- What it does: sits between a sprocket tooth and a chain's hinge bush, and turns as the tooth seats.
- Inside it: a hard, ground bush, 18.59 mm across, on the same axis.
- Beside it: two flat link plates, 25.5 mm apart. It must turn freely between them.
- Outside it: ISO 606 24B sprocket teeth, which accept 25.4 mm across at most.
- Load: up to 26.7 kN across the axis if one tooth takes the whole pull, with a knock each time a tooth arrives.
- Dust and oil reach it; oil must be able to get to the bush.
- A year's need is 400,000, at a cost that leaves no room for grinding.

Knocks from the teeth call for a tough piece that is hard throughout. The choice is alloy steel 42CrMo4, hardened and tempered, with an even wall of 3.3 mm.

Cold extrusion forms it without a seam. After hardening it is only tumbled, blackened and oiled, so the sizes must allow for some scatter. The outside is 25.35 mm, only 0.05 mm under the sprocket's limit, so it has to be gauged after hardening. The 18.80 mm bore leaves 0.21 mm of play on the bush, enough to run as hardened and to let oil in.

At 25.1 mm long it has 0.4 mm of end play between the plates, which is also the oil's way in. Pressure on the bush is at most 26,700 / (25.1 x 18.59) = 57 MPa. The outer rims have 0.4 mm chamfers, so no sharp edge meets the teeth.

CAD program (CadQuery, mm):

```python
"""Roller."""

import cadquery as cq

ROLLER_D = 25.35  # 25.4 at most
ROLLER_BORE = 18.8
ROLLER_LENGTH = 25.1  # leaves 0.4 of end play
ROLLER_EDGE = 0.4

result = (
    cq.Workplane("XY")
    .circle(ROLLER_D / 2)
    .extrude(ROLLER_LENGTH / 2, both=True)
    .edges("%CIRCLE")
    .chamfer(ROLLER_EDGE)
    .faces(">Z")
    .workplane(origin=(0, 0, 0))
    .hole(ROLLER_BORE)
)
```
